Track wheels on a mower turn on ball bearings over a fixed axle, between the two sides of a steel channel. Something must hold the bearings' inner rings away from each side.

From the wheel's middle plane:

- The inner ring's outer face is at 29 mm, and the channel's inner face at 54.5 mm.
- The axle is 20 mm in diameter.
- The inner ring's face is 28.6 mm across. The seal around it turns and is set back 0.3 mm; the face of the outer ring, which also turns, begins at 38.4 mm.
- The wheel, with one of these parts on each side, is pushed up into the channel by hand. The axle nuts then pull the sides in.
- Clamping force: up to 40 kN. The wheel's load goes through the axle.
- Water and mud.
- 3,600 a year.

The gap is 25.5 mm, but a part of that length would jam when the wheel is pushed in. I make the sleeve 25.1 mm long. That leaves 0.4 mm a side for assembly, which the axle nuts take up by drawing the channel's sides together.

The outside diameter is 28 mm, so the sleeve bears on the inner ring and stays clear of the turning seal. The 20.3 mm bore slides over the axle without reaming. The ring of metal between them has 292 mm², so 40 kN gives 137 MPa, within S235's 235 MPa.

At 3,600 a year the sleeves are turned from precision tube, 28 mm with a 4 mm wall. Its bore is 20 mm, so it is bored out to 20.3 mm in the same setting as the ends are cut. The outside stays as drawn, and the length is the dimension that matters. Zinc plating keeps them from rusting to the axle.

The model, in build123d:

```python
"""Wheel spacer. z = 0 is its end on the bearing's inner ring, 29 mm from the wheel's middle plane; z points to the channel's side."""

from build123d import *

SHEET = 3
WHEEL_BEARING = (20, 47, 14)  # 6204-2RS
WHEEL_SPAN = 30
SPACER_D = 28
BEAM_W = 115
BEAM_PLAY = 0.4
SPACER_L = BEAM_W / 2 - SHEET - BEAM_PLAY - WHEEL_SPAN / 2 - WHEEL_BEARING[2]
SPACER_BORE = 20.3
outside = SPACER_D
bore = SPACER_BORE
length = SPACER_L

with BuildPart() as part:
    with BuildSketch():
        Circle(outside / 2)
        Circle(bore / 2, mode=Mode.SUBTRACT)
    extrude(amount=length)

result = part.part
```
